After a motor change, a fitter brings a robot's axis to zero with a gauge 8 mm wide. The gauge has to drop into a mark on each of two neighbouring links at once. We need a small mark that can be fixed to a link and adjusted when the robot is first measured.

Each place is a milled pad with two M4 threads, 23 apart and 6.5 deep. The origin is midway between them. The mark is centred there and opens toward the neighbouring link, square to the line of the threads. The narrowest pad leaves 10 mm on that side of the line.

Only the gauge touches it, by hand. Coolant and chips reach it. Three go on each robot, 900 a year.

A flat plate with a notch is all that the gauge needs. It is laser-cut from 3 mm DC01 and zinc-plated against the coolant; nothing is milled or bent.

The notch is 8.15 wide and 6 deep, open at the edge that faces the other link. The laser holds about 0.1 mm either way and the zinc takes another 0.02, so a notch drawn 8 wide can come out at 7.88, and the 8 mm gauge does not drop in. At 8.15 it leaves the gauge 0.03 to 0.23 mm of play. Behind it 8 mm of plate remain, so the two halves stay in line when the gauge is pushed in.

The holes are 4.5 for M4, which lets the plate shift by a quarter of a millimetre each way. That is the adjustment: the robot is measured, the plate is set to the gauge, and the screws are tightened.

At 39 by 14 the plate keeps 4.7 mm or more of steel round each hole. The screw heads stay 3.9 mm from the notch, out of the gauge's way. With 3 mm of plate, an M4 × 8 screw has 5 mm in the thread and does not bottom.

The model, in build123d:

```python
"""Zero plate."""

import math
from typing import NamedTuple
from build123d import *

LEAD_IN = 0.6
CLEAR = {3: 3.4, 4: 4.5, 5: 5.5, 6: 6.6, 8: 9, 10: 11, 12: 13.5, 14: 15.5}
ZERO_SLOT = 8  # each axis has a pair of these, or of pin holes, which a gauge lines up in the transport pose
ZERO_BOLTS = [(-11.5, 0), (11.5, 0)]  # of the slotted plates on pedestal, forearm and wrist


class Seat(NamedTuple):
    """A round machined face or bore, cut down to its floor."""
    name: str
    floor: Plane
    d: float
    height: float
    cored: float = 0  # the hole that is there before the cut
    fit: bool = False  # H7, with a lead-in at its mouth
    spigot: float = 0  # what is left standing in the middle


class Flat(NamedTuple):
    """A machined face or pocket within corners (x, y, radius)."""
    name: str
    floor: Plane
    corners: list
    height: float


class Bow(NamedTuple):
    """A milled slot along an arc about its floor's origin."""
    name: str
    floor: Plane
    radius: float
    middle: float
    sweep: float
    width: float
    height: float


class Holes(NamedTuple):
    """Like holes, down from a face; a counterbore rises from that face."""
    name: str
    face: Plane
    at: list
    d: float
    depth: float
    pitch: float = 0  # of a tapped hole
    pilot: float = 0  # the tapping drill's depth
    counterbore: tuple = ()  # diameter, height
    reamed: bool = False


def tapping_drill(holes):
    return round(holes.d - holes.pitch, 1)


def passing(name, face, at, size, depth, counterbore=()):
    return Holes(name, face, at, CLEAR[size], depth, counterbore=counterbore)


def level(z, way=1, at=(0, 0)):
    return Plane((*at, z), x_dir=(1, 0, 0), z_dir=(0, 0, way))


def outline(corners, plane=Plane.XY):
    """A face within corners (x, y) or (x, y, radius)."""
    points, edges, last, first = [Vector(c[0], c[1]) for c in corners], [], None, None
    for k, corner in enumerate(corners):
        tip, radius = points[k], corner[2] if len(corner) > 2 else 0
        back, ahead = (points[k - 1] - tip).normalized(), (points[(k + 1) % len(points)] - tip).normalized()
        half = math.acos(back.dot(ahead)) / 2
        start, stop = tip + back * (radius / math.tan(half)), tip + ahead * (radius / math.tan(half))
        if last is None:
            first = start
        elif (start - last).length > 1e-6:
            edges.append(Edge.make_line(last, start))
        if radius:
            edges.append(Edge.make_three_point_arc(start, tip + (back + ahead).normalized() * (radius / math.sin(half) - radius), stop))
        last = stop
    if (first - last).length > 1e-6:
        edges.append(Edge.make_line(last, first))
    face = Face(Wire(edges))
    return plane * (face if face.normal_at().Z > 0 else -face)


def turned(profile, plane=Plane.XY):
    """A body of revolution about the plane's normal, from corners (radius, height)."""
    return plane * Solid.revolve(outline(profile, Plane.XZ), 360, Axis.Z)


def bow_face(f, width):
    with BuildSketch() as slot:
        with BuildLine(mode=Mode.PRIVATE) as path:
            CenterArc((0, 0), f.radius, f.middle - f.sweep / 2, f.sweep)
        SlotArc(path.wire(), width)
    return f.floor * slot.face()


def cutters(f):
    """What a seat, a flat, a bow or a group of holes takes away."""
    if isinstance(f, Bow):
        return [Solid.extrude(bow_face(f, f.width), f.floor.z_dir * f.height)]
    if isinstance(f, Flat):
        return [Solid.extrude(outline(f.corners, f.floor), f.floor.z_dir * f.height)]
    if isinstance(f, Seat):
        r, inner = f.d / 2, f.spigot / 2
        mouth = [(r, f.height - LEAD_IN), (r + LEAD_IN, f.height)] if f.fit else [(r, f.height)]
        return [turned([(inner, 0), (r, 0), *mouth, (inner, f.height)], f.floor)]
    top = [(0, f.counterbore[1]), (f.counterbore[0] / 2, f.counterbore[1]), (f.counterbore[0] / 2, 0)] if f.counterbore else [(0, 0)]
    tip = [(tapping_drill(f) / 2, -f.depth), (tapping_drill(f) / 2, -f.pilot), (0, -f.pilot)] if f.pitch else [(0, -f.depth)]
    hole = turned([*top, (f.d / 2, 0), (f.d / 2, -f.depth), *tip])
    return [place * hole for place in places(f)]


def machine(*features):
    """Cuts the seats and flats, then the holes, into the part that is being built."""
    for holes in (False, True):
        if cuts := [cut for f in features if isinstance(f, Holes) == holes for cut in cutters(f)]:
            add(cuts, mode=Mode.SUBTRACT)


def places(holes, frame=Location(), lift=0):
    """Where each hole of a group lies, or the head of its screw."""
    return [frame * holes.face.location * Pos(x, y, lift) for x, y in holes.at]


SHEET = 3
ZERO_NOTCH = ZERO_SLOT + 0.15  # the gauge still drops in when the laser cuts 0.1 too narrow and the zinc takes 0.02
ZERO_PLATE = [(-19.5, -7, 2), (19.5, -7, 2), (19.5, 7, 2), (ZERO_NOTCH / 2, 7), (ZERO_NOTCH / 2, 1, 1), (-ZERO_NOTCH / 2, 1, 1), (-ZERO_NOTCH / 2, 7), (-19.5, 7, 2)]


def plate(corners, thick, *features):
    with BuildPart() as part:
        extrude(outline(corners), thick)
        machine(*features)
    return part.part


ZERO_SCREWS = passing("Plate screws", level(SHEET), ZERO_BOLTS, 4, SHEET)

result = plate(ZERO_PLATE, SHEET, ZERO_SCREWS)
```
